Each gearbox has three of these idler gears, 18,000 a year in all. One runs between a central sun gear and a fixed ring on the same axis, with its own centre 15 mm from that axis. The sun has 12 teeth of module 0.5, 20° pressure angle and a profile shift of +0.4; the ring has 108 teeth. The gear turns on a drawn-cup needle bearing, 10 mm outside and 9 mm long, on a pin. It runs between two thrust washers with 9.5 mm between them. The next idler's centre is 26.0 mm away. In an emergency stop each mesh pushes with 222 N, on opposite flanks, so the bearing carries 444 N. Normal running is at half that, greased for 15,000 hours. Play in the meshes counts directly towards the gearbox's 12 arcmin.

A centre distance of 15 mm at module 0.5 means 60 teeth in the pair, so this gear has 48. Its profile is shifted by -0.4 to match the sun. The tips are 24.5 mm across and clear the next gear by 1.5 mm.

The teeth are hobbed in 20MnCr5 and case-hardened only 0.1 mm deep. On teeth this fine a thicker case would leave little tough core, and every tooth is bent both ways in each turn.

The width is 9.4 mm, which leaves 0.1 mm between the washers and covers the 9 mm bearing. The bore is 9.98 mm, 0.02 mm tight on the cup, and is ground with the faces after hardening.

The teeth are thinned by 0.012 mm for their share of the backlash. Chamfered tooth ends help the gear into the ring.

CAD program (build123d, mm):

```python
"""Planet."""

import math
from build123d import *

CUP_D = 10
BREAK = 0.3
TIGHT = 0.02
CUP_SEAT = CUP_D - TIGHT
MODULE = 0.5
PRESSURE = math.radians(20)
PLANET_TEETH = 48
SHIFT, TOPPING = 0.4, 0.1  # the sun is shifted out and the planets in; the tips are shortened, for a tough core and room at the sun's roots
THINNING = 0.012
PLANET_D = MODULE * (PLANET_TEETH + 2 - 2 * SHIFT) - TOPPING
PLANET_W = 9.4


def chamfered(corners):
    """Corners (diameter, z) or (diameter, z, chamfer) of a turned outline, as points (radius, z)."""
    spots, points = [Vector(d / 2, z) for d, z, *_ in corners], []
    for k, (spot, corner) in enumerate(zip(spots, corners)):
        sides = spots[k - 1], spots[(k + 1) % len(spots)]
        points += [spot + (side - spot).normalized() * corner[2] for side in sides] if corner[2:] else [spot]
    return [(spot.X, spot.Y) for spot in points]


def turned(*corners):
    """A half section, revolved about z."""
    with BuildPart() as body:
        with BuildSketch(Plane.XZ):
            Polygon(*chamfered(corners), align=None)
        revolve(axis=Axis.Z)
    return body.part


def polar(radius, angle):
    return radius * math.cos(angle), radius * math.sin(angle)


def toothed(teeth, shift, inside, outside, thinning, root):
    """A gear's outline, its first tooth on +x: involute between two diameters, and rounded down to the root."""
    base = MODULE * teeth / 2 * math.cos(PRESSURE)
    half = (math.pi / 2 + 2 * shift * math.tan(PRESSURE) - thinning / MODULE) / teeth + math.tan(PRESSURE) - PRESSURE
    low, high = (math.sqrt((d / 2 / base) ** 2 - 1) for d in (inside, outside))
    flank = [(base * math.hypot(1, roll), half - roll + math.atan(roll)) for roll in (low + (high - low) * k / 4 for k in range(5))]
    pitch = math.tau / teeth
    with BuildSketch() as outline:
        with BuildLine():
            for at in (k * pitch for k in range(teeth)):
                up, down = [polar(r, at - a) for r, a in flank], [polar(r, at + a) for r, a in flank]
                Spline(up)
                ThreePointArc(up[-1], polar(outside / 2, at), down[-1])
                Spline(down)
                ThreePointArc(down[0], polar(root / 2, at + pitch / 2), polar(inside / 2, at + pitch - flank[0][1]))
        make_face()
    return outline.sketch


def hobbed(teeth, shift, outside):
    """Outer teeth: the involute starts where the hob's straight flank ends."""
    d = MODULE * teeth
    start = math.hypot(d * math.cos(PRESSURE), d * math.sin(PRESSURE) - 2 * MODULE * (1 - shift) / math.sin(PRESSURE))
    return toothed(teeth, shift, start, outside, THINNING, d - 2 * MODULE * (1.25 - shift))


with BuildPart() as planet:
    extrude(hobbed(PLANET_TEETH, -SHIFT, PLANET_D), PLANET_W)
    add(turned((CUP_SEAT, 0, BREAK), (PLANET_D + 1, 0, BREAK + 0.5), (PLANET_D + 1, PLANET_W, BREAK + 0.5), (CUP_SEAT, PLANET_W, BREAK)), mode=Mode.INTERSECT)

result = planet.part
```
